A stepper motor moves the plate drawer of a bench heat sealer 170 mm out and in, through a rack under the drawer. We need the gear on the motor's shaft.

Measure from the shaft's axis, with z=0 at the top of the deck that the shaft comes through. The shaft is 5 mm, with a flat 2 mm from the axis, and ends at z=14. The acetal rack is module 1 with a 20° pressure angle. Its pitch line lies 12 mm from the axis and its teeth span z=9 to 17. The drawer's floor runs at z=17.

The motor gives 300 N mm running and 400 N mm at most. The drawer needs 20 N to move, yet a trapped finger may feel no more than 50 N.

Drips and ethanol vapour get in here. Make 1,000 a year.

With the rack's pitch line 12 mm from the axis, module 1 gives 24 teeth. The push is then 300 / 12 = 25 N running, enough for the drawer, and 400 / 12 = 33 N at most, below the finger limit.

It is turned from C360 brass and hobbed. Brass cuts cleanly, holds a small thread and does not rust where drips get in.

The teeth are 7 mm wide, and 6.5 mm of that meets the rack. At 33 N the tooth root sees about 33 / (6.5 x 1 x 0.34) = 15 MPa. Each tooth is 0.1 mm thin for backlash.

A hub 15 mm across and 7 mm long lifts the teeth to the rack and takes an M3 set screw on the shaft's flat. It is smaller than the 21.5 mm root circle, so the hob runs out freely over it. The 14 mm length leaves 1.5 mm above and below.

CAD program (build123d, mm):

```python
"""Pinion. Here z=0 is the hub's lower end, 1.5 mm above the top of the deck."""

from math import acos, cos, degrees, pi, radians, tan
from build123d import *

MODULE = 1
TEETH = 24
PITCH_R = MODULE * TEETH / 2
BACKLASH = 0.1
HUB = (15, 7)
PINION_L = 14
UP = (Align.CENTER, Align.CENTER, Align.MIN)
CENTRE, CUT = [(0, 0)], Mode.SUBTRACT


def rod(d, z0, z1, at=CENTRE, on=Plane.XY, mode=Mode.ADD):
    with Locations(on.offset(z0)), Locations(*at):
        Cylinder(d / 2, z1 - z0, align=UP, mode=mode)


def bore(d, z0, z1, at=CENTRE, on=Plane.XY):
    rod(d, z0, z1, at, on, CUT)


base, root, tip = PITCH_R * cos(radians(20)), PITCH_R - 1.25 * MODULE, PITCH_R + MODULE
start = (pi * MODULE / 2 - BACKLASH) / (2 * PITCH_R) + tan(radians(20)) - radians(20)
radii = [base + (tip - base) * (k / 5) ** 2 for k in range(6)]
flank = [Vector(r, 0).rotate(Axis.Z, degrees(start - tan(acos(base / r)) + acos(base / r))) for r in radii]
with BuildSketch() as tooth:
    with BuildLine():
        Spline(*flank)
        Polyline(flank[0], flank[0] * 0.8, (0, 0))
        RadiusArc(flank[-1], (tip, 0), tip)
        mirror(about=Plane.XZ)
    make_face()
with BuildPart() as p:
    with BuildSketch(Plane.XY.offset(HUB[1])):
        Circle(root)
        with PolarLocations(0, TEETH):
            add(tooth.sketch)
    extrude(amount=PINION_L - HUB[1])
    rod(HUB[0], 0, HUB[1])
    bore(5, 0, PINION_L)
    bore(3, 0, HUB[0], [(0, HUB[1] / 2)], Plane.XZ)

result = p.part
```
